- Closes the joint between a steel cable tube and the cast hood above it, on a robot arm. Both are fixed to the same frame, so nothing moves at the joint.
- The tube's rim is 66 mm outside and 58 mm inside. It ends 2.7 mm below the hood's flat underside.
- The hood has a 58 mm opening in line with the tube. Its flat is 79 mm across at the narrowest.
- A cable harness passes through and twists by up to 180° either way; it must not catch.
- It keeps foundry dust and mist out. There is no pressure.
- The hood is lowered with the gasket already in place, where nobody can see or reach it.
- 200 a year.

The 2.7 mm gap varies with the heights of tube, frame and hood, so the seal has to be soft. Closed-cell foam 4 mm thick is squeezed by 1.3 mm, a third of its thickness. That takes up height errors without loading the hood's screws.

The ring is laser-cut from sheet. Its bore is 58 mm, flush with tube and hood, so the harness meets no step. At 72 mm outside it stands 3 mm beyond the rim all round, which allows for a hood that sits a little off centre, and it still lies on the hood's flat. The foam is self-adhesive and goes onto the hood first, so it cannot slip while the hood is lowered blind.

The model, in CadQuery:

```python
"""Hood gasket."""

import cadquery as cq

FOAM_T = 4

# self-adhesive; the cable tube's rim presses into it
result = cq.Workplane("XY").circle(72 / 2).circle(58 / 2).extrude(FOAM_T)
```
